Design the hook that a trailer strap is hung on, at the side of a small robot. It is fixed for good to a stainless plate 4 mm thick, which lies on the robot's upright side. Datum is the middle of the plate's back. Two holes, 50 mm to either side at the datum's height, will be drilled to suit your part.

The strap's own hook is 50 mm wide and needs 30 mm of free depth in front of the plate. The deck's top lies 24.5 mm above the datum, and the strap must be hung on from above it. Nothing may stand out more than 60 mm, because plants pass close by.

Pull: 300 N, hand-tightened, in any direction across the strap's bar. Hosed down daily, with pesticide drift. 160 a year.

A single rod bent to a U gives both legs and the bar with no joint but the two at the plate. The legs run straight out, then turn up at 65°, so that the bar's middle lies 46 mm out and 35 up. It clears the deck's top by 6.5 mm, leaves 38 mm in front of the plate, and stands out 50 mm in all.

The rod is 8 mm. From the plate's face to the bar is 54.7 mm at most, and each leg takes half the pull: 150 N × 54.7 mm / 50.3 mm³ = 163 MPa, under the 205 or so at which 304 yields. If the strap slides to a bend, one leg takes 63% and just reaches that.

All bends have a 12 mm centreline radius, so one bending die serves. Between them the bar has 76 mm straight for the 50 mm strap hook. Stainless needs no coating.

CAD program (CadQuery, mm):

```python
"""Hook."""

from math import radians, tan
import cadquery as cq

HOOK_W = 100
HOOK_D = 8
HOOK_REACH = 46
HOOK_RISE = 35
HOOK_ANGLE = 65
HOOK_BEND = 12


def hook_path():
    knee = HOOK_REACH - HOOK_RISE / tan(radians(HOOK_ANGLE))
    leg = [(0, 0), (knee, 0), (HOOK_REACH, HOOK_RISE)]
    points = [(x, -HOOK_W / 2, z) for x, z in leg] + [(x, HOOK_W / 2, z) for x, z in leg[::-1]]
    wire = cq.Wire.makePolygon([cq.Vector(*p) for p in points])
    return cq.Workplane(obj=wire.fillet(HOOK_BEND))


hook = (
    cq.Workplane("YZ", origin=(0, -HOOK_W / 2, 0))
    .circle(HOOK_D / 2)
    .sweep(hook_path())
)

result = hook
```
